A spraying drone's four rotor arms are 40 mm tubes, and each is clamped at its root over 90 mm between two half blocks; this is the lower half. Measured from the tube's axis and the clamp's middle, a deck lies 25 mm below, and M5 screws enter from above and from below at ±33 mm along and ±26 mm across. On the rear arms a side beam bears on one flank, 32 mm from the axis, with M6 screws 17 mm below the axis at 0, 12.5 and 25 mm towards the tube's root. One design must serve left and right, so the screws may run either way from the middle. The worst arm brings 157 N m of bending. The clamp is hosed down daily, and 12,000 are needed a year.

At 12,000 a year a special extrusion pays, because the section is the same along all 90 mm. I saw it from 6061-T6, drill and tap it in a jig, and anodise it.

The block stops 0.3 mm short of the tube's axis, so the screws squeeze the tube before the halves can meet. The bending acts as a couple of about 157 N m / 60 mm = 2.6 kN. Four M5 screws at 2.8 N m clamp with about 11 kN. Their threads run right through, so the upper and lower screws share them.

Five M6 holes at 12.5 mm pitch, from −25 to +25 mm, let the same block serve either side. Two flutes in the underside save weight and leave a 12 mm wide rib under the tube. The flute beside the M6 holes is narrower, to stay clear of their ends.

The model, in FreeCAD:

```python
"""Arm saddle."""

import FreeCAD as App
import Part
from FreeCAD import Vector
from math import cos, radians, tan

Y = Vector(0, 1, 0)
Z = Vector(0, 0, 1)
PITCH = {2.5: 0.45, 3: 0.5, 4: 0.7, 5: 0.8, 6: 1, 10: 1.5}


def corners(x, y, cx=0, cy=0):
    return [(cx + x, cy + y), (cx - x, cy + y), (cx - x, cy - y), (cx + x, cy - y)]


ARM_D = 40
SADDLE_L, SADDLE_W, SADDLE_H, SADDLE_GAP = 90, 64, 25, 0.3
SADDLE_SCREWS = corners(33, 26)
SADDLE_SIDE_X = (-25, -12.5, 0, 12.5, 25)
SADDLE_SIDE_Z = -17
SADDLE_FLUTES = [[(-6, -SADDLE_H, 0), (-6, -22.5, 1), (-14, -18.5, 10), (-19.5, -13, 1.5), (-19.5, -SADDLE_H, 0)],
                 [(6, -SADDLE_H, 0), (6, -22.5, 1), (12, -19.5, 10), (16.5, -16, 1.5), (16.5, -SADDLE_H, 0)]]
# at, along, d, depth, blind
SADDLE_SIDE_HOLES = [(Vector(x, SADDLE_W / 2, SADDLE_SIDE_Z), -Y, 6, 10.5, True) for x in SADDLE_SIDE_X]
SADDLE_HOLES = [*[(Vector(x, y, -SADDLE_H), Z, 5, SADDLE_H + 3, False) for x, y in SADDLE_SCREWS], *SADDLE_SIDE_HOLES]


def outline(points, x, radius=0):
    """A face through the (y, z) points at x; a third number in a point is that corner's radius."""
    spots = [Vector(x, p[0], p[1]) for p in points]
    ends, arcs = [], []
    for k, here in enumerate(spots):
        r = points[k][2] if len(points[k]) > 2 else radius
        if not r:
            ends.append((here, here))
            arcs.append(None)
            continue
        a = (here - spots[k - 1]).normalize()
        b = (spots[(k + 1) % len(spots)] - here).normalize()
        half = a.getAngle(b) / 2
        first, last = here - a * (r * tan(half)), here + b * (r * tan(half))
        middle = here + (b - a).normalize() * (r / cos(half) - r)
        ends.append((first, last))
        arcs.append(Part.Arc(first, middle, last).toShape())
    edges = []
    for k, arc in enumerate(arcs):
        edges.append(Part.LineSegment(ends[k - 1][1], ends[k][0]).toShape())
        if arc:
            edges.append(arc)
    return Part.Face(Part.Wire(edges))


def slab(points, start, end, radius=0):
    """An extrusion along x from start to end."""
    return outline(points, start, radius).extrude(Vector(end - start, 0, 0))


def drill(shape, holes):
    tools = []
    for at, along, d, depth, blind in holes:
        tools.append(Part.makeCylinder(d / 2, depth + 0.5, at - along * 0.5, along))
        if blind:
            core, floor = d - PITCH[d], depth + 2 * PITCH[d]
            tip = 0.29 * core
            tools.append(Part.makeCylinder(core / 2, floor, at, along))
            tools.append(Part.makeCone(core / 2, core / 2 - tip * tan(radians(59)), tip, at + along * floor, along))
    for tool in tools:
        shape = shape.cut(tool)
    return shape


block = slab(corners(SADDLE_W / 2, (SADDLE_H - SADDLE_GAP) / 2, 0, -(SADDLE_H + SADDLE_GAP) / 2), -SADDLE_L / 2, SADDLE_L / 2, radius=1)
block = block.cut(Part.makeCylinder(ARM_D / 2, 2 * SADDLE_L, Vector(-SADDLE_L, 0, 0), Vector(1, 0, 0)))
block = block.cut(slab([(ARM_D / 2 + 1, 0), (-ARM_D / 2 - 1, 0), (-ARM_D / 2 + 1, -3), (ARM_D / 2 - 1, -3)], -SADDLE_L, SADDLE_L))  # lead-in
for flute in SADDLE_FLUTES:
    block = block.cut(slab(flute, -SADDLE_L, SADDLE_L))
block = drill(block, SADDLE_HOLES)

result = block.removeSplitter()
Part.show(result)
```
